A rail trolley is steered by upright rollers on the rails' inner faces, and each must run at up to 7.6 km/h under 196 N, take knocks of 400 N, and never conduct between rail and trolley. The roller turns on an 8 mm pin whose axis stands 18 mm from the rail face. Measured down from the carrier's foot, which is 2.5 mm under the rail top, two 608 bearings (22 mm outside) sit at 4 to 11 and 13 to 20 mm, and the pin's 13 mm head at 20 to 25.5. Check rails leave a slot 41 mm wide and 40 deep. It works in water and grit; 80 a year.

The axis stands 18 mm from the rail, so the roller is 36 mm in diameter. It then fills 36 of the slot's 41 mm.

Acetal insulates, wears slowly on steel and shrugs off water. It leaves 7 mm of wall round the bearings, enough for knocks. Turned from bar, it needs a second chucking for the bearing seat at the other end; 80 a year don't justify a mould.

The body is 22 mm high and ends level with the pin's head, which is sunk in the lower bore where a stone or a rail joint can't strike it. The working face lies between 8 and 26 mm under the rail top, so it reaches well below the rail's rounded corner. Both rims are bevelled by 2 mm, so that no sharp edge catches on the rail when the trolley is set down or lifted off; at a joint the round face rolls over the step.

The seats are 21.92 mm, 0.08 tight, because plastic relaxes. A 2 mm rib between them is shut in by the two bearings, so the roller stays on even if the fit creeps.

The part in build123d (millimetres):

```python
"""Guide roller. Two 608 bearings, 0.08 tight, shut its rib in between them. Its face reaches 26 under the rail top, and the pin's head is sunk in it.
Drawn upside down: z = 0 is its upper face, 3.5 under the carrier's foot, and z points down."""

from build123d import *

PIN_HEAD = (13, 5.5)
GUIDE_D = 36
GUIDE_Z = (6, 28)
GUIDE_PIN = 20
GUIDE_BEARINGS = (4, 13)
CARRIER_FOOT = GUIDE_Z[0] + PIN_HEAD[1] + GUIDE_PIN


def outline(points):
    """A polygon; a third number rounds that corner."""
    area = sum(a[0] * b[1] - a[1] * b[0] for a, b in zip(points, points[1:] + points[:1]))
    with BuildSketch(mode=Mode.PRIVATE) as shape:
        Polygon(*[p[:2] for p in (points if area > 0 else points[::-1])], align=None)
        for p in points:
            if len(p) > 2 and p[2]:
                fillet(shape.vertices().sort_by_distance((p[0], p[1], 0))[0], p[2])
    return shape.sketch


def turned(profile, mode=Mode.ADD):
    """Revolves points (diameter, z) about Z."""
    revolve(outline([(p[0] / 2, *p[1:]) for p in profile]).moved(Plane.XZ.location), Axis.Z, mode=mode)


def of_revolution(profile):
    with BuildPart() as part:
        turned(profile)
    return part.part


height, seat = GUIDE_Z[1] - GUIDE_Z[0], 21.92
rib = [z - CARRIER_FOOT + GUIDE_Z[1] for z in (GUIDE_BEARINGS[0] + 7, GUIDE_BEARINGS[1])]

result = of_revolution([(seat + 1, 0), (GUIDE_D - 4, 0), (GUIDE_D, 2), (GUIDE_D, height - 2), (GUIDE_D - 4, height), (seat + 1, height), (seat, height - 0.5),
                      (seat, rib[1]), (19, rib[1]), (19, rib[0]), (seat, rib[0]), (seat, 0.5)])
```
